Two steel links drive a breaker's moulded crossbar, one from each side. Each needs a stud that joins it to the bar and lets it turn there.

From the centre plane outward:
- a live contact arm, its side at 3.97 mm, moves in a slot whose wall is at 4.6 mm;
- glass-filled thermoset from there to 14.75 mm, drilled right through at 5.1 mm;
- the link, 1.21 mm thick, inner face at 14.95 mm, with a 4.1 mm hole;
- a steel side plate at 18.0 mm.

The hole opens into the slot, so the stud's inner end faces the arm. Leave at least 4 mm of air there.

Load: 126 N across the stud at the link, steady while the breaker is on, with brief shocks as it snaps. 5,000 operations. The stud must be fast in the link before the link goes on. 120,000 a year.

The stud turns in the moulding and is riveted tight to the link, so the wear falls on a long plain bearing and not on a thin sheet.

Its length is a trade between bearing and insulation. I make the 5 mm shank 6.2 mm long, of which 6 mm lies in the bar. Its end then stops 4.8 mm from the live arm. The 126 N acts at the link, 3.8 mm from the middle of the bearing, so the mean pressure of 4.2 MPa rises to about 20 MPa at the mouth of the hole. The thermoset can take that. A longer shank would ease the pressure but eat into the air gap.

A 4 mm tenon goes through the link and is closed to a head 5.6 mm across and 0.8 mm thick, about 1 mm clear of the side plate.

Cold heading from bolt wire gives shank and tenon in one go. Zinc plated.

CAD program (OpenSCAD, mm):

```openscad
// Crank stud. z runs outward from its inner end, which lies 8.75 mm from the centre plane.

$fn = 96;

STRIP = 1.21;
PIN = 5;
TENON = 4;
CRANK_STUD = 6.2;

// A pin's end, from its shoulder through a plate to the riveted head.
function tenon(shoulder, grip, head = 0.8) =
    let (face = shoulder + grip)
    [
        [PIN / 2, shoulder],
        [TENON / 2, shoulder],
        [TENON / 2, face],
        [2.8, face],
        [2.8, face + head],
        [0, face + head]
    ];

profile = concat([[0, 0], [PIN / 2, 0]], tenon(CRANK_STUD, STRIP));

rotate_extrude()
    polygon(profile);
```
